- Job: keeps a wheel shaft's two ball bearings in their block on a 60 kg indoor robot.
- Datum: the shaft's axis and the block's outer face, which is 70 mm wide and reaches 35 mm above the axis and 45 below.
- The outer bearing ring is 32 mm across and lies up to 0.2 mm under the face. This float must stay. The inner ring is 20.4 mm across and turns.
- A 19 mm shaft collar turns through the middle.
- The block has four M3 threads, 9 mm deep, on a 22 mm radius at 45 degrees to the vertical.
- The wheel's hub turns 7 mm in front of the face.
- Load: 250 N outward, if a wheel bearing 500 N scrubs sideways on a jammed roller at a friction of 0.5.
- Dry, some floor dust; the bearings have their own seals.
- 300 a year.

The cover only has to stop a ring from walking out, so a flat disc does it. I cut it by laser from 3 mm aluminium, 58 mm across, which stays inside the block's 70 mm face.

The 27 mm bore sets what it touches. It overlaps the outer ring by 2.5 mm all round, yet clears the inner ring by 3.3 mm and the collar by 4 mm. The disc seats on the block and not on the bearing, so the 0.2 mm of float survives tightening.

The hub passes 7 mm away. With the screws countersunk, nothing stands above the disc, and 4 mm remain. The countersinks are 1.7 mm deep and leave 1.3 mm of straight hole under each head. Four screws share the 250 N, 63 N each, which is little for M3.

The part in OpenSCAD (millimetres):

```openscad
// Bearing cover.

$fn = 96;
eps = 0.01;

screw = 3;
clear = 3.4;
cover_d = 58;
bore_d = 27;
thickness = 3;
cover_holes = [for (a = [45:90:359]) 22 * [cos(a), sin(a)]];

// Clearance hole with a 90 degree countersink, down from z = 0.
module countersunk(d, clear, depth) {
    r = clear / 2;
    sink_r = 1.12 * d;
    sink = sink_r - r;

    translate([0, 0, -depth - eps])
        cylinder(r = r, h = depth + 2 * eps);
    translate([0, 0, -sink])
        cylinder(r1 = r, r2 = sink_r + eps, h = sink + eps);
}

difference() {
    cylinder(d = cover_d, h = thickness);
    translate([0, 0, -eps])
        cylinder(d = bore_d, h = thickness + 2 * eps);
    for (p = cover_holes)
        translate([p.x, p.y, thickness])
            countersunk(screw, clear, thickness);
}
```
